Design the shaft of a quadcopter motor. It turns with the rotor at up to 7,900 rpm under load and pulls 62 N upward. Mechanics must be able to slide the rotor out of its bearings by hand.

Heights from the arm's top face:

- arm at 0; nothing may touch it
- shim, 0.5 mm, and a DIN 471 circlip for 8 mm, directly below the lower bearing
- bearings, 8 mm bore, at 3 to 8 and 28 to 33; inner rings 10.6 mm outside
- rotor cap, bore 9 mm, from 38 to 45, fixed on the shaft for good and located by its lower face
- propeller hub, bore 8.1 mm, from 45 to 55
- M8 flanged lock nut, 9.4 mm high, on the hub

The motor runs in the open, in dust and damp grass. Mass on the rotor is unwelcome. Quantity: 2,000 a year.

Sliding through two bearings many times asks for a hard, smooth journal, and damp grass for a steel that resists rust. Stainless 420 gives both: it is turned, hardened, then ground to 7.99 mm, just free in the 8 mm bearings.

A 10.4 mm collar from 33 to 38 does two jobs. It rests on the upper bearing's inner ring without touching the outer one, and the cap's lower face sits on it. Above it the seat is 9.04 mm, a 0.04 press in the cap's bore, with a tapered lead.

The circlip groove, 7.6 mm across, has its upper face at 2.5, so clip and shim fill the space under the lower bearing and carry the 62 N. The shaft ends at 0.6, clear of the arm.

The M8 thread starts at 53, 2 mm inside the hub, so the nut always clamps. The end at 70 leaves thread beyond the nut. A 5 mm bore from below, up to 42, saves about 6 g and leaves a 1.3 mm wall at the groove.

CAD program (CadQuery, mm):

```python
"""Shaft."""

import math
import cadquery as cq

SEAT_Z = 45
BEARING_BORE = 8
BEARING_W = 5
JOURNAL_D = BEARING_BORE - 0.01
TUBE_TOP = 33
BEARING_Z = (3, TUBE_TOP - BEARING_W)
CAP_HUB_Z = 38
CAP_BORE = 9
PRESS_FIT, EDGE_BREAK = 0.04, 0.3
SHAFT_D = 8
SHAFT_TOP = 70
SHAFT_END, COLLAR_D, SHAFT_CHAMFER, CENTRE_D = 0.6, 10.4, 0.8, 3
SHAFT_BORE, SHAFT_BORE_TOP = 5, 42  # hollow from below, up to the stud
SHIM_T, CLIP_T, CLIP_GROOVE_D, CLIP_GROOVE_W = 0.5, 0.8, 7.6, 0.9  # DIN 471 8 x 0.8; the shim is chosen to take up the end play
CLIP_Z = BEARING_Z[0] - SHIM_T - CLIP_T


def turned(profile):
    """A solid of revolution about Z from (radius, z) points."""
    return cq.Workplane("XZ").polyline(profile).close().revolve(360, (0, 0), (0, 1))


r, stud, seat, c = JOURNAL_D / 2, SHAFT_D / 2, (CAP_BORE + PRESS_FIT) / 2, EDGE_BREAK
groove_top, point = CLIP_Z + CLIP_T, SHAFT_BORE / 2 / math.tan(math.radians(59))
shaft = turned([
    (0, SHAFT_BORE_TOP + point), (SHAFT_BORE / 2, SHAFT_BORE_TOP), (SHAFT_BORE / 2, SHAFT_END),
    (r - c, SHAFT_END), (r, SHAFT_END + c), (r, groove_top - CLIP_GROOVE_W), (CLIP_GROOVE_D / 2, groove_top - CLIP_GROOVE_W),
    (CLIP_GROOVE_D / 2, groove_top), (r, groove_top), (r, TUBE_TOP), (COLLAR_D / 2, TUBE_TOP), (COLLAR_D / 2, CAP_HUB_Z), (seat, CAP_HUB_Z),
    (seat, SEAT_Z - 3 * c), (seat - c, SEAT_Z - c), (stud, SEAT_Z - c), (stud, SHAFT_TOP - SHAFT_CHAMFER), (stud - SHAFT_CHAMFER, SHAFT_TOP),
    (CENTRE_D / 2, SHAFT_TOP), (0, SHAFT_TOP - CENTRE_D / 2 * math.sqrt(3)),
])

result = shaft
```
